Front end of a 47 kg servo motor: it bolts to the machine and carries the front bearing and shaft seal. Distances are in mm behind its mounting face.

- Machine: 190 square, spigot 130 j6 x 3.5, four 14 holes on a 215 circle, four M10 threads on 165, all on the diagonals.
- Housing: starts at 18, bore 167, M6 threads at (±78, ±57) and (±57, ±78), 4 mm dowel at (79, -46). Sealed by a 2 mm O-ring.
- Bearing: 90 outside, from 13 to 36. A plate behind it is drawn up by four M3 screws on a 100 circle, from the front. Their holes lead into the motor, so they have sealing rings under their heads. A retaining ring turns with the shaft in front of the bearing, from 11.25 to 13 and within radius 25.
- Lip seal: 52 outside, from 1.5 to 8.5.
- Live winding: radius 57.6 to 78.2, from 22 rearwards. Its ends are rounded, so up to 24 it lies between 59.5 and 76.5, and from there its outside widens only gradually, to 77.1 at 26 and 78.2 at 38. This part is earthed and must keep 3 mm away from it.
- Loads: 3,090 N across the bearing, 300 N along it, 230 N m.
- IP65; 3,000 a year.

The part is mostly pockets, bosses and screw seats, so at 3,000 a year it is die-cast in A380. Seats and joint faces are then turned from 0.5 mm of stock, and holes are drilled and tapped.

The 18 mm up to the housing leave room for the M10 threads, whose holes are blind at 15.5 mm. Pockets from both sides keep the metal from piling up. The M6 heads sit on seats 10.5 mm deep, 4.5 mm below the mounting face.

The bearing boss stays inside the winding and is stiffened by eight ribs. It ends 0.15 mm short of the bearing, so the plate behind squeezes the outer ring and not the boss. The retainer screws' heads lie in wells, on seats 14.5 mm behind the mounting face, and are reached from there.

A 6 mm long register centres the housing with 0.04 mm of play. Its groove is 1.6 mm deep and squeezes the O-ring by a fifth. The dowel has a loose 4.2 mm hole, because it only sets the angle.

The model, in build123d:

```python
"""Front shield."""

import functools
import math
from build123d import *

STOCK = 0.5  # on the machined faces of the die castings
DRAFT, CORE_DRAFT = 1.5, 3
TAP_DRILL = {3: 2.5, 4: 3.3, 5: 4.2, 6: 5, 8: 6.8, 10: 8.5}
CLEARANCE = {3: 3.4, 4: 4.5, 5: 5.5, 6: 6.6}
FLANGE, FLANGE_T, FLANGE_CORNER = 190, 18, 19
SPIGOT_D, SPIGOT_H = 130, 3.5
BOLT_CIRCLE, BOLT_D = 215, 14
TAPPED_CIRCLE, TAPPED_M, TAPPED_DEPTH, TAPPED_DRILLED, TAPPED_MOUTH = 165, 10, 12.5, 15.5, 11
DISH_RIM_R, DISH_R, DISH_Z = 62, 54, 5
JAW_PAD_W, JAW_PAD_R = 20, 60
SEAL_BOSS_R, SEAL_BOSS_FOOT_R, SEAL_BOSS_Z = 28.5, 32, 1
POCKET_R, POCKET_DEPTH, POCKET_CORNER, POCKET_BLEND = (65.6, 85), 12, 2.5, 1.5
RIB_W, RIB_BOSS_D, RIB_BOSS_R = 4, 9, 74.5
SCREW_AT, SCREW_SEAT = (78, 57), 10.5
SCREW_POCKET = [(89, 66, 3), (70.3, 66, 7.6), (70.3, 53, 5), (77.5, 48.5, 6), (84, 34.5, 2.5), (89, 34.5, 2.5)]
BACK_CORES = [  # radius, angle (mirrored about the diagonals), size along and across the radius, depth
    (89.7, 0, 4, 68, 12.5), (RIB_BOSS_R, 0, 4.5, 5, 12.5), (94, 45, 6.5, 10.5, 12.5), (72.3, 45, 5, 5.5, 12.5), (113.4, 39, 5.5, 6, 12.5),
    (88.5, 38, 5, 6, 5.5), (91.4, 30.2, 3.4, 3.6, 4.5), (91, 24.3, 5, 6, 5)]
SHIELD_SCREW_M = 6
FRONT_REGISTER_D = 167
REGISTER_L = 6
SHIELD_PLAY = 0.04
ORING_GROOVE_W = 2.7
ORING_GROOVE_DEPTH = 1.6
DOWEL_HOLE = 4.2
DOWEL_L = 10
DOWEL_IN = 6
DOWEL_AT = (79, -46)
SEAL = (40, 52, 7)  # DIN 3760
SEAL_Z = 1.5
FRONT_BEARING, FRONT_BEARING_Z = (40, 90, 23), 13  # 6308, located
BEARING_SLIP = 0.02
RETAINER_CIRCLE, RETAINER_WELL_D = 100, 6
RETAINER_M = 3
RETAINER_WELL = 9.5
RETAINER_BORE = 79
RETAINER_CORED = 14
RETAINER_NIP = 0.15  # the bearing stands proud of its boss, so that the retainer squeezes its outer ring
STANDING = (Align.CENTER, Align.CENTER, Align.MIN)
RETAINER_Z = FRONT_BEARING_Z + FRONT_BEARING[2]
FRONT_BOSS_Z = RETAINER_Z - RETAINER_NIP
FRONT_SCREWS = [(sx * a, sy * b) for a, b in (SCREW_AT, SCREW_AT[::-1]) for sx in (1, -1) for sy in (1, -1)]
FRONT_GROOVE_Z = FLANGE_T + REGISTER_L / 2 - 0.4


def polar(radius, angle):
    return radius * math.cos(math.radians(angle)), radius * math.sin(math.radians(angle))


def circle_of(diameter, count, start=0):
    return [polar(diameter / 2, start + k * 360 / count) for k in range(count)]


def lean(height, angle=CORE_DRAFT):
    return height * math.tan(math.radians(angle))


def rounded_outline(points):
    """A face from (x, y) or (x, y, corner radius)."""
    with BuildSketch() as outline:
        with BuildLine():
            FilletPolyline(*[p[:2] for p in points], radius=[p[2] if len(p) == 3 else 0 for p in points], close=True)
        make_face()
    return outline.sketch


def half_section(points):
    """The face to revolve about z, from (radius, z) or (radius, z, corner radius)."""
    return Plane.XZ * rounded_outline(points)


def tapped_hole(size, tapped, drilled, flat=False):
    """A blind thread below z = 0, with the tap drill's hole and point under it."""
    r = TAP_DRILL[size] / 2
    with BuildPart() as hole:
        revolve(half_section([(0, 0), (size / 2, 0), (size / 2, -tapped), (r, -tapped), (r, -drilled), (0, -drilled - (0 if flat else lean(r, 20)))]), Axis.Z)
    return hole.part


def spigot_section(diameter, play, root, way, groove_z):
    """From the root to the tip of a register with its O-ring groove and lead-in."""
    r, half = (diameter - play) / 2, way * ORING_GROOVE_W / 2
    floor, tip = diameter / 2 - ORING_GROOVE_DEPTH, root + way * REGISTER_L
    return [(r, root), (r, groove_z - half), (floor, groove_z - half), (floor, groove_z + half), (r, groove_z + half), (r, tip - way * 0.6), (r - 0.6, tip)]


def facing_front(z):
    return Plane((0, 0, z), x_dir=(1, 0, 0), z_dir=(0, 0, -1))


SEAL_FLOOR = SEAL_Z + SEAL[2]
SEAL_STOP_R, RELIEF_Z, DISH_BACK = 24.5, 10.5, 8
SEAL_SECTION = [(SEAL_STOP_R, RELIEF_Z), (SEAL_STOP_R, SEAL_FLOOR), (SEAL[1] / 2, SEAL_FLOOR), (SEAL[1] / 2, SEAL_BOSS_Z + 0.5), (SEAL[1] / 2 + 0.5, SEAL_BOSS_Z), (SEAL_BOSS_FOOT_R, SEAL_BOSS_Z)]
SPIGOT_SECTION = [(DISH_R, -SPIGOT_H), (SPIGOT_D / 2 - 0.7, -SPIGOT_H), (SPIGOT_D / 2, 0.7 - SPIGOT_H), (SPIGOT_D / 2, 0)]
FRONT_SEAT_R = (FRONT_BEARING[1] + BEARING_SLIP) / 2
FRONT_SEAT_SECTION = [(RETAINER_BORE / 2, RELIEF_Z), (RETAINER_BORE / 2, FRONT_BEARING_Z), (FRONT_SEAT_R, FRONT_BEARING_Z), (FRONT_SEAT_R, FRONT_BOSS_Z - 0.6), (FRONT_SEAT_R + 0.6, FRONT_BOSS_Z)]
FRONT_SPIGOT_SECTION = spigot_section(FRONT_REGISTER_D, SHIELD_PLAY, FLANGE_T, 1, FRONT_GROOVE_Z)


def flange_pockets():
    """The cored pockets of the flange face: eight between its ribs, and eight that take the housing screws."""
    with BuildSketch() as ring:
        Circle(POCKET_R[1])
        Circle(POCKET_R[0], mode=Mode.SUBTRACT)
        with PolarLocations(RIB_BOSS_R, 4):
            Rectangle(30, RIB_W, mode=Mode.SUBTRACT)
            Circle(RIB_BOSS_D / 2, mode=Mode.SUBTRACT)
        with PolarLocations(0, 4, 45):
            Polygon((64, -1), (88, -14), (88, 14), (64, 1), align=None, mode=Mode.SUBTRACT)
        fillet(ring.vertices(), POCKET_CORNER)
    with BuildSketch() as corners:
        with PolarLocations(0, 4):
            add(rounded_outline(SCREW_POCKET))
            add(rounded_outline([(x, -y, r) for x, y, r in SCREW_POCKET]))
    return (ring.sketch, POCKET_DEPTH), (corners.sketch, SCREW_SEAT)


def back_cores():
    """The heavy places of the flange are cored from behind."""
    with BuildPart() as cores:
        for radius, angle, along, across, depth in BACK_CORES:
            with BuildSketch(Plane.XY.offset(FLANGE_T + STOCK)):
                for start in {angle, -angle % 90}:
                    with PolarLocations(radius, 4, start):
                        SlotOverall(across, along, rotation=90)
            extrude(amount=-depth, taper=2)
    return cores.part


@functools.cache
def front_shield_casting():
    face, back, top = -STOCK, FLANGE_T + STOCK, FRONT_BOSS_Z + STOCK
    register_r, register_top = FRONT_REGISTER_D / 2 + STOCK, FLANGE_T + REGISTER_L + STOCK
    seat_r = FRONT_SEAT_R - STOCK
    with BuildPart() as casting:
        with BuildSketch(Plane.XY.offset(back)) as plate:
            Rectangle(FLANGE, FLANGE)
            chamfer(plate.vertices(), FLANGE_CORNER)
            fillet(plate.vertices(), 4)
        extrude(amount=face - back, taper=DRAFT)
        with BuildSketch():
            Circle(POCKET_R[0] - 0.1)
        extrude(amount=2 * back, both=True, mode=Mode.SUBTRACT)
        revolve(half_section([  # spigot, dish, seal boss and bearing boss, cored out from behind
            (SEAL_STOP_R - STOCK, SEAL_FLOOR - STOCK), (SEAL[1] / 2 - STOCK - 0.4, SEAL_FLOOR - STOCK), (SEAL[1] / 2 - STOCK, SEAL_BOSS_Z - STOCK), (SEAL_BOSS_R - STOCK, SEAL_BOSS_Z - STOCK),
            (SEAL_BOSS_FOOT_R, DISH_Z, 4), (DISH_R, DISH_Z, 2), (DISH_RIM_R + STOCK, -SPIGOT_H - STOCK), (SPIGOT_D / 2 + 0.3, -SPIGOT_H - STOCK),
            (POCKET_R[0] - 0.1, face), (POCKET_R[0] - 0.1, back), (62, back, 1.5), (61.5, DISH_BACK, 2), (52, DISH_BACK, 2), (50.5, top), (seat_r, top),
            (seat_r - lean(top - FRONT_BEARING_Z, 1), FRONT_BEARING_Z + STOCK), (RETAINER_BORE / 2 - STOCK, FRONT_BEARING_Z + STOCK),
            (RETAINER_BORE / 2 - STOCK - 0.2, RELIEF_Z + STOCK), (SEAL_STOP_R - STOCK + 0.2, RELIEF_Z + STOCK)]), Axis.Z)
        revolve(half_section([(79.4, back), (79.8, register_top), (register_r - 0.2, register_top), (register_r, back)]), Axis.Z)
        for pockets, depth in flange_pockets():
            with BuildPart(mode=Mode.SUBTRACT) as cores:
                extrude(facing_front(face) * pockets, face - depth, taper=CORE_DRAFT)
                fillet(cores.edges().group_by(Axis.Z)[-1], POCKET_BLEND)
        with BuildSketch(Plane.XY.offset(DISH_BACK - 1)):  # bosses for the retainer screws
            with PolarLocations(RETAINER_CIRCLE / 2, 4):
                Circle(5)
        extrude(amount=top - DISH_BACK + 1, taper=DRAFT)
        with BuildSketch(Plane.XY.offset(DISH_BACK - 1)):  # ribs round the bearing boss
            with PolarLocations(56, 8, 22.5):
                Rectangle(14, RIB_W)
        extrude(amount=FLANGE_T - DISH_BACK, taper=CORE_DRAFT)
        with BuildSketch(Plane.XY.offset(DISH_Z)):  # three pads for the chuck's jaws
            with PolarLocations(JAW_PAD_R - 5, 3, -90):
                RectangleRounded(9, JAW_PAD_W - 1, 1)
        extrude(amount=-10, taper=-CORE_DRAFT, mode=Mode.SUBTRACT)
        with Locations(*[(x, y, face) for x, y in circle_of(BOLT_CIRCLE, 4, 45)]):
            Cone(BOLT_D / 2 - 0.4, BOLT_D / 2 - 1, back - face, align=STANDING, mode=Mode.SUBTRACT)
        with Locations(*[(x, y, face) for x, y in circle_of(TAPPED_CIRCLE, 4, 45)]):
            Cone(3.9, 3.2, TAPPED_DRILLED, align=STANDING, mode=Mode.SUBTRACT)
        with Locations(*[(x, y, DISH_Z) for x, y in circle_of(RETAINER_CIRCLE, 4)]):
            Cone(2.6, 2.1, RETAINER_WELL - STOCK, align=STANDING, mode=Mode.SUBTRACT)
        with Locations(*[(x, y, top - RETAINER_CORED) for x, y in circle_of(RETAINER_CIRCLE, 4)]):
            Cone(1.45, 1.9, RETAINER_CORED, align=STANDING, mode=Mode.SUBTRACT)
        with Locations(*[(x, y, SCREW_SEAT) for x, y in FRONT_SCREWS]):
            Cone(3, 2.5, back - SCREW_SEAT, align=STANDING, mode=Mode.SUBTRACT)
        add(back_cores(), mode=Mode.SUBTRACT)
    return casting.part


with BuildPart() as shield:
    add(front_shield_casting())
    revolve(half_section([(0, RELIEF_Z), *SEAL_SECTION, *SPIGOT_SECTION, (FLANGE, 0), (FLANGE, -10), (0, -10)]), Axis.Z, mode=Mode.SUBTRACT)
    revolve(half_section([(0, RELIEF_Z), *FRONT_SEAT_SECTION, (60, FRONT_BOSS_Z), (60, 40), (0, 40)]), Axis.Z, mode=Mode.SUBTRACT)
    revolve(half_section([(FLANGE, FLANGE_T), *FRONT_SPIGOT_SECTION, (75, FLANGE_T + REGISTER_L), (75, 30), (FLANGE, 30)]), Axis.Z, mode=Mode.SUBTRACT)
    with Locations(facing_front(0)):
        with PolarLocations(BOLT_CIRCLE / 2, 4, 45):
            Hole(BOLT_D / 2, FLANGE_T)
        with PolarLocations(TAPPED_CIRCLE / 2, 4, 45):
            add(tapped_hole(TAPPED_M, TAPPED_DEPTH, TAPPED_DRILLED, flat=True), mode=Mode.SUBTRACT)
            CounterSinkHole(TAPPED_M / 2, TAPPED_MOUTH / 2, TAPPED_DEPTH, 90)
        with Locations(*FRONT_SCREWS):
            Hole(CLEARANCE[SHIELD_SCREW_M] / 2, FLANGE_T)
        with PolarLocations(RETAINER_CIRCLE / 2, 4):
            CounterBoreHole(CLEARANCE[RETAINER_M] / 2, RETAINER_WELL_D / 2, DISH_Z + RETAINER_WELL, RETAINER_Z)
    with Locations((*DOWEL_AT, FLANGE_T)):
        Hole(DOWEL_HOLE / 2, DOWEL_L - DOWEL_IN + 1)

result = shield.part
```
